A machinery skate carries its load on a turntable whose centre pin hangs down through a fixed seat, and this piece keeps the turntable from lifting out. Taking the seat's flat underside as datum, the 39.8 mm pin ends 0.7 mm below it, the seat's bore is 46 mm, and a cross plate, 10 mm thick and upright under the pin's middle, leaves a space 68 mm wide and 9 mm deep under the seat. The piece turns with the pin, must go on from below, and has to carry 1.3 kN if someone lifts the whole skate by its turntable; we build 300 skates a year.

The piece must be wider than a 46 mm bore, fit a space 68 mm wide and 9 mm deep, and carry 1.3 kN. A flat disc does this. It is cut by laser from 6 mm S355, then drilled, countersunk and zinc-plated.

At 56 mm diameter it reaches 5 mm under the seat all round and keeps 6 mm to each side of the space. Its lower face lies 0.7 + 6 = 6.7 mm below the seat, so 2.3 mm remains to the cross plate.

The disc comes up beside the cross plate and slides in through the space. Two M6 countersunk screws, 27 mm apart, hold it to the pin's end. With the turntable turned so that one lies on each side of the plate, their countersinks clear it by 13.5 - 6.75 - 5 = 1.75 mm, and a key reaches both from below. Their heads must not stand proud in that 2.3 mm. The countersink takes 3.45 mm of the thickness and leaves 2.55 mm of plain hole under the head. Each screw carries 0.65 kN. Two screws also make the disc turn with the pin.

The pin's end sets the 0.7 mm running gap, so the disc needs no step.

The model, in CadQuery:

```python
"""Retainer. The origin is the centre of its lower face, 6.7 mm below the seat's underside; z points up."""

import cadquery as cq

CLEAR = {3: 3.4, 4: 4.5, 5: 5.5, 6: 6.6, 8: 9, 10: 11}
SINK = {6: 13.5, 8: 18}  # countersinks for ISO 10642
RETAINER_D = 56
RETAINER_T = 6
RETAINER_PITCH = 27
RETAINER_HOLES = [(0, s * RETAINER_PITCH / 2) for s in (-1, 1)]

retainer = (
    cq.Workplane("XY")
    .circle(RETAINER_D / 2)
    .extrude(RETAINER_T)
    .faces("<Z")
    .workplane(origin=(0, 0, 0))
    .pushPoints(RETAINER_HOLES)
    .cskHole(CLEAR[6], SINK[6], 90)
)

result = retainer
```
